A vacuum gripper lifts six cartons at once from above. Two of these pads, glued one on the other, form the soft face between its valve plate and the cartons. Together they are 20 mm thick.

Measured from the centre of the plate:

- The plate is 1,080 mm square. It has 256 suction holes of 1.2 mm in a 16 x 16 grid at 60 mm pitch, the first ones 30 mm off centre.
- Sixteen M6 screw heads, 10 mm wide and 6 mm high, stand on its face: four along each edge, 532.5 mm out, at ±140 and ±420 mm.
- Cartons are 360 x 540 mm, three by two, each up to 15 kg. Their joints lie at ±180 mm one way and at 0 the other.
- The vacuum is 0.2 bar, and each carton should be held at least three times over.
- Cardboard dust; 300 pads a year.

Each suction hole opens into a cell of its own, 30 mm across. A corner carton covers 40 cells: 40 x 707 mm² x 0.02 N/mm² = 565 N, or 3.8 times its 147 N.

The foam between cells is 30 mm wide, and the carton joints fall in its middle. Every edge therefore has at least 15 mm of foam to seal on, and no cell straddles a gap. Outside the last cells a rim of 75 mm remains.

The pad is cut from 10 mm sheet on a steel-rule die, all 272 holes in one stroke. Foam squashes under the knife, and thin sheet keeps the cell walls straighter than 20 mm sheet would.

Sixteen holes of 11 mm clear the screw heads, which stay sunk in the finished face. They leave only 2 mm of foam at the edge, which can tear but seals nothing.

The part in CadQuery (millimetres):

```python
"""Foam pad."""

import cadquery as cq

PAD = 1080
FOAM_T = 20
WALL_T = 15
PORT_PITCH = 60
PORTS = 16
CELL_D = 30
FOAM_RELIEF = 11

WALL_AT, WALL_SCREWS = (PAD - WALL_T) / 2, (-420, -140, 140, 420)
PAD_SCREWS = [
    spot
    for s in WALL_SCREWS
    for spot in ((s, WALL_AT), (-WALL_AT, s), (s, -WALL_AT), (WALL_AT, s))
]

thickness = FOAM_T / 2

result = (
    cq.Workplane("XY")
    .rect(PAD, PAD)
    .pushPoints(PAD_SCREWS)
    .circle(FOAM_RELIEF / 2)
    .rarray(PORT_PITCH, PORT_PITCH, PORTS, PORTS)
    .circle(CELL_D / 2)
    .extrude(thickness)
)
```
